Between a kitchen mixer's column and the deck sits a visible foot ring. Heights are from the deck. The column's 41 mm journal ends at 4 mm with a 0.3 mm chamfer, and a 36 mm collar on an M33 shank, reaching from 0 to 2.2 mm, pulls the ring up against it. On top, at 13.8 mm, the ring supports the 45.4 mm flange of a plastic bearing ring, on which the spout's sleeve turns; the sleeve is 48 mm across and starts at 15.3 mm. An EPDM gasket, 46.6 x 39.6 x 1.5 mm, seals against the deck, and a 40 x 1.5 mm O-ring against the journal. The ring is splashed and wiped daily, and a push on the spout tips the column with up to 12.3 N·m. We need 60,000 a year.

A visible ring with several steps, all open from above or below, suits a zinc die casting, tumbled and chrome plated.

A 1.8 mm web fills the space between collar and journal end, so tightening the shank locks the ring to the column. The recess for the gasket is 1.2 mm deep; once the deck closes it, the 1.5 mm sheet is squeezed by 20%. The recess is 0.2 mm smaller across than the gasket, which therefore stays in by its rim during fitting.

The O-ring's groove has a radius of 21.7 mm against the journal's 20.5 mm. That leaves 1.2 mm for a 1.5 mm cord, again 20%, and a sloped edge leads the cord in. Outside, the ring tapers from 48.2 to 47.8 mm. It ends at 15 mm, which leaves a 0.3 mm seam under the turning sleeve.

The model, in CadQuery:

```python
"""Base ring."""

import cadquery as cq

SEAM = 0.3
BASE_R, BASE_H = 24, 15
SLEEVE_FOOT = BASE_H + SEAM
JOURNAL_R = 20.5
FOOT = 4
RING_R = 22.7
RING_FLANGE = 1.5
RING_LOW = SLEEVE_FOOT - RING_FLANGE
BASE_GLAND = (21.7, 2.1)
GASKET_D = 46.6
SHANK_D = 33
COLLAR_D = 36
COLLAR_H = 2.2


def rims(part, *places):
    """The circular edges at these (radius, height)."""
    return part.edges("%CIRCLE").filter(
        lambda e: any(abs(e.radius() - r) + abs(e.Center().z - z) < 0.02 for r, z in places)
    )


recess, bore, gasket = RING_R + 0.2, JOURNAL_R + 0.15, GASKET_D / 2 - 0.1
gland, floor = BASE_GLAND[0], RING_LOW - BASE_GLAND[1]
ring = (
    cq.Workplane("XZ")
    .polyline([
        (BASE_R + 0.1, 0), (BASE_R - 0.1, BASE_H), (recess + 0.05, BASE_H), (recess, RING_LOW),
        (gland + 0.35, RING_LOW), (gland, RING_LOW - 0.6), (gland, floor), (bore + 0.3, floor), (bore, FOOT),  # O-ring gland
        (SHANK_D / 2 + 0.4, FOOT), (SHANK_D / 2 + 0.3, COLLAR_H), (COLLAR_D / 2 + 0.3, COLLAR_H),
        (COLLAR_D / 2 + 0.4, 1.2), (gasket, 1.2), (gasket + 0.05, 0),  # gasket recess
    ])
    .close()
    .revolve(360, (0, 0, 0), (0, 1, 0))
)
ring = rims(ring, (BASE_R - 0.1, BASE_H), (bore, FOOT)).fillet(0.4)

result = ring
```
